Near the front and rear edges of a drone's centre frame, two 1.5 mm plates need holding 24 mm apart, where the nearest arm fixings are too far off to steady them. Design the spacer for these three places, 600 pieces a year.

Each plate has a 3.4 mm hole on the spacer's axis, and an M3 x 6 button screw comes in from outside at each end. The 24 mm must match the milled blocks that space the plates elsewhere. At one place a sensor stands 4 mm from the spacer's axis. The load is only handling and vibration, and the space between the plates stays dry.

Only the length and the screws are fixed, so a plain round post does the job. It is turned from 6061 bar and parted off at 24 mm, then tapped M3 at both ends.

A diameter of 6 mm leaves 1.5 mm of wall round the thread and 1 mm of air to the sensor. It also covers the plates' 3.4 mm holes with a ring to bear on.

Each screw reaches 6 − 1.5 = 4.5 mm into the post. The threads are 8 mm deep, so a screw can't bottom, and 8 mm of solid metal stays between them. A 0.3 mm chamfer at each end keeps burrs off the plates. The post stays bare, since it sits in the dry and nobody handles it.

The part in build123d (millimetres):

```python
"""Plate spacer."""

from build123d import *

M3 = 3
LEAD_IN = 0.3
PLATE_GAP = 24
POST_D, POST_THREAD = 6, 8


def half_section(points):
    """The half section (radius, height) of a round piece."""
    with BuildSketch(Plane.XZ) as section:
        with BuildLine():
            Polyline(*points, close=True)
        make_face()
    return section.sketch


height = PLATE_GAP

r = POST_D / 2
with BuildPart() as piece:
    revolve(half_section([(0, 0), (r - LEAD_IN, 0), (r, LEAD_IN), (r, height - LEAD_IN), (r - LEAD_IN, height), (0, height)]), Axis.Z)
    with Locations((0, 0, 0), (0, 0, height)):
        Hole(M3 / 2, POST_THREAD)

result = piece.part
```
